- Makes a toy's running noise: it must be lifted and dropped by a gear and shake a film diaphragm.
- Datum: the diaphragm's middle, at the level of the lid's underside; sizes in mm.
- Diaphragm: 0.1 film, 18 across, 1.5 above the datum, over a 14.6 hole in the lid.
- The lid's underside is flat. Two pegs 1.5 across hang from it, 10.1 to one side of the middle and 2 each way from the centre line.
- Gear: upright axis 13 to the other side. Its face lies 10 below the datum and carries eight ramps, 0.7 high and 2.4 wide, at 5.4 radius. It turns at 648 rpm.
- Duty: 86 lifts a second, some 310,000 in an hour of play.
- Greased gear case, indoors.
- 100,000 a year.

So many lifts call for a true spring, so the reed is stamped and bent from 0.2 mm stainless spring steel 301.

Its root is 8 wide and 4.6 long, with two 1.6 holes for the pegs, and lies flat on the lid outside the diaphragm's hole. From there a 4 wide strip rises at 15° to a short level crest, 1.5 up, which is cemented to the film's middle. Beyond the crest a finger drops at 62° to the ramps. Because it stands so steep, a lift at its tip pushes the crest and the film, where a flat finger would mostly just bend.

The finger tapers from 4 to 0.6 wide over its last 6 mm, so the tip is light and meets the ramps near their middle. It is bent 6° further than it sits, which presses it on the gear and snaps it down after each ramp. The bends have a 0.8 radius, four times the thickness. Fatigue life is to be tested.

The part in build123d (millimetres):

```python
"""Sound reed, drawn as it sits on the gear: its last bend is 62° here, and is made 68°.

x runs from the root's end toward the gear, and z up from the root's underside. The brief's datum lies at x = 12.4, y = 0, z = 0.2."""

import math
from build123d import *

DRAFT = 1.0
REED = 0.2
REED_WIDTH = 4
REED_ROOT, REED_PEGS = (12.4, 8, 4.6), (10.1, 2)  # from the diaphragm's middle to the root's end, its width and length; to its pegs, and aside
STAKE_D = 1.5


def outline(corners, inset=0):
    """A sketch through the corners, with its sides moved in by inset."""
    spots = [Vector(*c[:2]) for c in corners]
    radii = [c[2] if len(c) > 2 else 0 for c in corners]
    if sum(a.cross(b).Z for a, b in zip(spots, spots[1:] + spots[:1])) < 0:
        spots, radii = spots[::-1], radii[::-1]
    moved = []
    for before, spot, after, r in zip(spots[-1:] + spots[:-1], spots, spots[1:] + spots[:1], radii):
        a, b = (Vector(-way.Y, way.X).normalized() for way in (spot - before, after - spot))
        moved.append((spot + (a + b) * (inset / (1 + a.dot(b))), r - math.copysign(1, a.cross(b).Z) * inset if r else 0))
    with BuildSketch() as sketch:
        Polygon(*[spot for spot, _ in moved], align=None)
        for spot, r in moved:
            if r > 0.25:
                fillet(sketch.vertices().sort_by_distance(spot)[0], r)
    return sketch.sketch


def oblong(u0, u1, v0, v1, r=0):
    return [(u0, v0, r), (u1, v0, r), (u1, v1, r), (u0, v1, r)]


def prism(plane, profile, height, inset=0, edge=0, taper=DRAFT):
    """A drafted extrusion from the plane, with its top edge rounded."""
    with BuildPart() as part:
        extrude(outline(profile, inset) if isinstance(profile, list) else profile, height)
        if taper:
            draft(part.faces().filter_by(lambda f: abs(f.normal_at().Z) < 0.1), Plane.XY, taper)
        if edge:
            fillet(part.faces().sort_by(Axis.Z)[-1].edges(), edge)
    return plane * part.part


def through(plane, corners, inset=0, reach=70):
    """A straight extrusion to both sides of the plane."""
    return prism(plane.offset(-reach), corners, 2 * reach, inset, taper=0)


def common(first, *others):
    with BuildPart() as part:
        add(first)
        for other in others:
            add(other, mode=Mode.INTERSECT)
    return part.part


def k_factor(r, t):
    return 0.43 if r < 3.5 * t else 0.5


def allowance(angle, r, t):
    return math.radians(abs(angle)) * (r + k_factor(r, t) * t)


def bends_after(runs, r, t):
    """The bend lines and the flat length of a strip, from straights and angles by turns."""
    x, bends = runs[0], []
    for angle, straight in zip(runs[1::2], runs[2::2]):
        bends.append((x + allowance(angle, r, t) / 2, angle))
        x += allowance(angle, r, t) + straight
    return bends, x


REED_BEND_R = 4 * REED
REED_BENDS, REED_LENGTH = bends_after([5.3, 15, 5.56, -15, 2.5, -62, 12.3], REED_BEND_R, REED)
REED_EDGE = [(0, REED_ROOT[1] / 2), (REED_ROOT[2], REED_ROOT[1] / 2), (REED_ROOT[2], REED_WIDTH / 2), (REED_LENGTH - 6, REED_WIDTH / 2), (REED_LENGTH, 0.3)]
REED_FLAT = [(x, -y) for x, y in REED_EDGE] + REED_EDGE[::-1]
REED_HOLES = [((REED_ROOT[0] - REED_PEGS[0], side * REED_PEGS[1]), STAKE_D + 0.1) for side in (1, -1)]
flat = REED_FLAT
bends = REED_BENDS
t = REED
r = REED_BEND_R
holes = REED_HOLES

with BuildSketch() as blank:
    add(outline(flat))
    for at, d in holes:
        with Locations(at):
            Circle(d / 2, mode=Mode.SUBTRACT)
sheet = prism(Plane.XY, blank.sketch, t, taper=0)
place, start = Location(), -1
with BuildPart() as part:
    for x, angle in [*bends, (99, 0)]:
        zone = allowance(angle, r, t)
        leg = common(sheet, through(Plane.XY, oblong(start, x - zone / 2, -50, 50)))
        add(place * leg)
        if angle:
            hinge = (x - zone / 2, 0, t + r if angle > 0 else -r)
            for end in leg.faces().filter_by(Axis.X).group_by(Axis.X)[-1]:
                add(place * Solid.revolve(end, abs(angle), Axis(hinge, (0, -math.copysign(1, angle), 0))))
            place = place * Pos(hinge) * Rot(0, -angle, 0) * Pos(-hinge[0] - zone, 0, -hinge[2])
        start = x + zone / 2

result = part.part
```
